The spindle of a portable drill turns the arbor that holds the cutter, at 450 rpm, with 13 N m and 1,200 N of upward thrust. Heights count from the arbor's top face: the arbor has a 17 mm centring recess 5 mm deep, then a 13.1 mm hexagon socket down to -18.5 mm, and two 3.5 mm dog points at -12 mm that must hang it, while a cross pin comes up to -20 mm. Above are a 17 x 40 x 12 ball bearing from 3 mm, a gear with 15 mm bore from 15 to 35.5 mm with a 5 x 5 x 16 key and a 1 mm retaining ring over it, and a 12 mm needle bearing without inner ring from 56 to 66 mm. A neighbouring gear turns 11 mm from the axis above 36.5 mm; 3,000 spindles a year.

Centring and driving are kept apart. A ground 16.98 mm spigot, 4.5 mm long, centres the arbor, and a 13 mm hexagon below it turns it, so the hexagon can have play.

Thrust enters a 23 mm shoulder, 3 mm thick, whose other side carries the ball bearing's inner ring. A groove 3.7 mm wide round the hexagon takes the dog points at any angle. It leaves a 10.5 mm core, and even if the hexagon below it took all 13 N m, the shear there would be 57 N/mm².

Above the bearing the diameters only get smaller, 17, 15.025, 14 and 12 mm, so everything goes on from the top. The gear is pressed on the 15.025 mm seat. The 14 mm shoulder ends 1 mm below the needle bearing and keeps its cup from working out.

Needles run directly on the 12 mm end, so the spindle is 16MnCr5, turned, milled, case-hardened and ground.

The model, in FreeCAD:

```python
"""Spindle."""

import math

import FreeCAD as App
import Part
from FreeCAD import Vector

EDGE = 0.5
ARBOR_Z = 74
ARBOR_L = 144
HEX = 13
HEX_L = 13
SPIGOT_D, SPIGOT_L, SPIGOT_PLAY = 17, 4.5, 0.02  # the ground spigot centres the arbor, and the hexagon drives it
NECK_SCREW_Z = 132
DOG_GROOVE = (10.5, 3.7)
B6203 = (17, 40, 12)
HK1210 = (12, 16, 10)
MAIN_Z = 221
NEEDLE_Z = 274
OUTPUT_Z = 243
OUTPUT_W = 10.5
OUTPUT_BORE = 15
PRESS = 0.025
OUTPUT_KEY = (5, 16)
KEY_PRESS = 0.02
OUTPUT_RING = (14.3, 1)


def stepped(steps, z=0, edge=EDGE):
    """The (radius, height) profile of a shaft from its (diameter, top) steps, with both ends chamfered."""
    points = []
    for d, top in steps:
        points += [(d / 2, z), (d / 2, top)]
        z = top
    (r0, z0), (r1, z1) = points[0], points[-1]
    return [(r0 - edge, z0), (r0, z0 + edge), *points[1:-1], (r1, z1 - edge), (r1 - edge, z1)]


def turned(profile):
    points = [(0, profile[0][1]), *profile, (0, profile[-1][1]), (0, profile[0][1])]
    wire = Part.makePolygon([Vector(r, 0, z) for r, z in points])
    return Part.Face(wire).revolve(Vector(0, 0, 0), Vector(0, 0, 1), 360)


def ring(bore, d, length, z):
    base = Vector(0, 0, z)
    return Part.makeCylinder(d / 2, length, base).cut(Part.makeCylinder(bore / 2, length, base))


def keyseat_floor(d, key):
    return d / 2 - 0.6 * key[0]


def keyseat(d, key, z):
    """The seat of a parallel key, DIN 6885 A, along z."""
    width = key[0] - KEY_PRESS
    x, r = keyseat_floor(d, key), width / 2
    bottom, top = z - key[1] / 2 + r, z + key[1] / 2 - r
    a, b = Vector(x, -r, bottom), Vector(x, -r, top)
    c, d = Vector(x, r, top), Vector(x, r, bottom)
    outline = Part.Wire([
        Part.LineSegment(a, b).toShape(),
        Part.Arc(b, Vector(x, 0, top + r), c).toShape(),
        Part.LineSegment(c, d).toShape(),
        Part.Arc(d, Vector(x, 0, bottom - r), a).toShape(),
    ])
    return Part.Face(outline).extrude(Vector(width, 0, 0))


SPINDLE_Z = ARBOR_Z + ARBOR_L
SPINDLE_STEPS = [
    (15.5, SPINDLE_Z - SPIGOT_L), (SPIGOT_D - SPIGOT_PLAY, SPINDLE_Z), (23, MAIN_Z),
    (B6203[0], MAIN_Z + B6203[2] - 0.5), (OUTPUT_BORE + PRESS, OUTPUT_Z + OUTPUT_W + 4),
    (14, NEEDLE_Z - 1), (HK1210[0], NEEDLE_Z + HK1210[2] - 0.5),  # this shoulder keeps the drawn cup in its seat
]
SPINDLE = stepped([(d, z - SPINDLE_Z) for d, z in SPINDLE_STEPS], -SPIGOT_L - HEX_L)
DOG_GROOVE_Z = NECK_SCREW_Z - ARBOR_L - DOG_GROOVE[1] / 2
OUTPUT_KEY_Z, OUTPUT_RING_Z = 243.5 - SPINDLE_Z, OUTPUT_Z + OUTPUT_W - SPINDLE_Z

corner = HEX / 2 / math.cos(math.pi / 6)
corners = [
    Vector(corner * math.sin(i * math.pi / 3), corner * math.cos(i * math.pi / 3), -SPIGOT_L - HEX_L)
    for i in range(6)
]
hexagon = Part.makeCylinder(HEX, HEX_L, Vector(0, 0, -SPIGOT_L - HEX_L)).cut(
    Part.Face(Part.makePolygon(corners + corners[:1])).extrude(Vector(0, 0, HEX_L))
)

result = (
    turned(SPINDLE)
    .cut(hexagon)
    .cut(ring(DOG_GROOVE[0], 20, DOG_GROOVE[1], DOG_GROOVE_Z))
    .cut(keyseat(OUTPUT_BORE, OUTPUT_KEY, OUTPUT_KEY_Z))
    .cut(ring(OUTPUT_RING[0], 20, OUTPUT_RING[1] + 0.1, OUTPUT_RING_Z))
    .removeSplitter()
)
Part.show(result)
```
